Four of these keep propeller shake at about 400 Hz out of a 41 g camera head that stands on a drone's 1.5 mm plate, and should pass no more than a third of it. Taking the plate's top face as zero, each sits in a 4.4 mm hole; the head's flat foot comes down to 1.5 mm above, its 2.9 mm spigot goes through, and a 5 mm screw head closes on the spigot's end 3 mm below zero. The camera hangs out in front, so at full throttle the front two carry up to 0.5 N each; 120,000 are needed a year.

To pass less than a third of 400 Hz, the head must ring below about 200 Hz, which a solid bush of this size would hardly allow. I make the damper as two hollow balls, one on each face of the plate, joined by a neck in the hole. It is compression moulded in silicone of 40 Shore A and stripped off a beaded pin.

Each ball is 5.6 mm across and overlaps the hole's edge by 0.6 mm. The wall is about 0.8 mm at its widest. Only a narrow lip at each end, 3.8 mm across, touches foot or screw head. The neck's bore is 3.4 mm, so it stands 0.25 mm clear of the spigot and the balls do the flexing.

The free height is 4.8 mm in a 4.5 mm gap, a squeeze of 0.15 at each end. I estimate 13 N/mm, to be tested. That puts the head near 180 Hz, and 0.5 N moves it by only 0.04 mm, so the lips stay in contact.

CAD program (CadQuery, mm):

```python
"""Damper. Silicone of 40 Shore A: a hollow ball on each face of the plate. Here z = 0 is the plate's underside, 1.5 below the brief's zero."""

import cadquery as cq

PLATE_T = 1.5
DAMPER_HOLE = 4.4
DAMPER_D, DAMPER_BORE, DAMPER_H, DAMPER_SQUEEZE = 5.6, 2.9, 1.5, 0.15  # squeezed so much at each end
DAMPER_RIM_H, DAMPER_TIP_D, DAMPER_LIP = 0.8, 3.8, 0.4  # each ball narrows to a lip, which alone holds the head
DAMPER_WAIST_BORE, DAMPER_HOLLOW_D, DAMPER_HOLLOW_Z = 3.4, 4.2, 0.6  # the waist stands clear of the spigot, so that the balls flex


def about_plate(half):
    """Corners (radius, height over the plate's top), run on to their mirror image under the plate."""
    return [*[(r, PLATE_T + z) for r, z in half], *[(r, -z) for r, z in reversed(half)]]


def damper_hollow():
    lip, flange, waist, widest = DAMPER_BORE / 2, DAMPER_H + DAMPER_SQUEEZE, DAMPER_WAIST_BORE / 2, DAMPER_HOLLOW_D / 2
    return (
        cq.Workplane("XZ")
        .polyline(about_plate([(0, flange), (lip, flange), (lip, flange - DAMPER_LIP), (widest, DAMPER_HOLLOW_Z), (waist, DAMPER_HOLLOW_Z - (widest - waist))]))
        .close()
        .revolve(360, (0, 0, 0), (0, 1, 0))
        .edges("%CIRCLE")
        .filter(lambda e: e.radius() > widest - 0.01)
        .fillet(0.3)
    )


r, flange = DAMPER_D / 2, DAMPER_H + DAMPER_SQUEEZE
damper = (
    cq.Workplane("XZ")
    .polyline(about_plate([(0, flange), (DAMPER_TIP_D / 2, flange), (r, DAMPER_RIM_H), (r, 0), (DAMPER_HOLE / 2, 0)]))
    .close()
    .revolve(360, (0, 0, 0), (0, 1, 0))
    .edges("%CIRCLE")
    .filter(lambda e: e.radius() > r - 0.01 and abs(e.Center().z - PLATE_T / 2) > PLATE_T / 2 + 0.1)
    .fillet(0.6)
    .cut(damper_hollow())
)

result = damper
```
